Our camera head is a plain steel cylinder, 23 mm across and 26 mm long, with a 2.4 mm lead from its back and no thread or flange. Design what holds it, watertight to IP67, in the printed nose of a crawler.

Distances run back from the nose's front face, on the camera's axis:
- 0 to 27.3 mm: a bore of 25.3 mm, as printed. Don't seal here.
- 27.3 to 35.7 mm: a smooth reamed bore of 10 mm, with a lead-in.
- Beyond that: the dry hull, with an open trough 10.3 mm wide, free to 55 mm.
- Centred at 41 mm: a clamp 8.6 mm long, with a flat face 3.6 mm above the axis. It must keep the camera in and upright.

The camera should be flush with the nose. Water pushes inward with about 2 N. We build 60 a year.

Since the head offers nothing to grip, I pot it with epoxy in a turned cup. The 23.2 mm bore leaves 0.1 mm for the bond, and the outside of 24.8 mm leaves a 0.8 mm wall and some play in the print. A 1.3 mm floor bears on the nose's shoulder and takes knocks from the front.

Sealing happens on a 9.7 mm neck behind the cup. Two grooves with a 7.6 mm root take 7.5 × 1.5 O-rings, squeezed (1.5 - 1.2) / 1.5 = 20% in the 10 mm bore. The lead runs through a 4 mm hole, potted too.

A flat 9 mm long is milled on the neck, 3.5 mm above the axis. Its end walls hold the clamp lengthwise, its face keeps the picture upright, and 1.5 mm of metal remains over the lead's hole.

The material is 6061, anodised since its front meets the water.

The part in build123d (millimetres):

```python
"""Camera sleeve. A cup that the plain camera head is potted in. Its neck carries the O-rings, the clamp's flat and the lead. Z = 0 is the nose."""

from build123d import *

UNDER = (Align.CENTER, Align.CENTER, Align.MAX)
LEAD_IN = 0.3
BOND = 0.1
RING_CORD = 1.5
RING_WIDTH = 2.1
BODY_L = 203
CAMERA_D = 23
CAMERA_L = 26
SLEEVE_D, SLEEVE_BORE = 24.8, CAMERA_D + 2 * BOND
SLEEVE_FLOOR = 1.3
NECK_D = 9.7
NECK_L = 20
NECK_BORE = 4
NECK_FLAT = 3.5
NECK_ROOT = 7.6
NECK_RINGS = (3.2, 6.2)
SLEEVE_L = CAMERA_L + SLEEVE_FLOOR
CLAMP_Y = -60.5
CLAMP_W = 9
CLAMP_AT = BODY_L / 2 + CLAMP_Y


def mouth(d):
    """The lead-in of a hole at the current locations."""
    Cone(d / 2, d / 2 + LEAD_IN, LEAD_IN, align=UNDER, mode=Mode.SUBTRACT)


def seat(d, depth):
    """A bore with its lead-in, down from the current locations."""
    cut(d, depth)
    mouth(d)


def cut(d, depth):
    """A plain hole, down from the current locations."""
    Cylinder(d / 2, depth, align=UNDER, mode=Mode.SUBTRACT)


def turned(*outline):
    """A half section, as (radius, z), to revolve about Z."""
    with BuildSketch(Plane.XZ) as section:
        with BuildLine():
            Polyline(*outline, close=True)
        make_face()
    return section.sketch


bore, outside, neck, end = SLEEVE_BORE / 2, SLEEVE_D / 2, NECK_D / 2, -SLEEVE_L - NECK_L
with BuildPart() as sleeve:
    revolve(turned((bore + LEAD_IN, 0), (outside, 0), (outside, LEAD_IN - SLEEVE_L), (outside - LEAD_IN, -SLEEVE_L), (neck, -SLEEVE_L), (neck, end + LEAD_IN), (neck - LEAD_IN, end),
                   (0, end), (0, -CAMERA_L), (bore, -CAMERA_L), (bore, -LEAD_IN)), Axis.Z)
    with Locations(Plane((0, 0, end), z_dir=(0, 0, -1))):
        seat(NECK_BORE, NECK_L + SLEEVE_FLOOR)
    with BuildSketch(Plane.XZ):  # O-ring grooves
        with Locations([(NECK_ROOT / 2, -SLEEVE_L - z) for z in NECK_RINGS]):
            Rectangle(RING_CORD, RING_WIDTH, align=(Align.MIN, Align.CENTER))
    revolve(axis=Axis.Z, mode=Mode.SUBTRACT)
    with Locations((0, neck + NECK_FLAT, -CLAMP_AT)):  # the flat that keeps the camera in and upright
        Box(NECK_D, NECK_D, CLAMP_W, mode=Mode.SUBTRACT)

result = sleeve.part
```
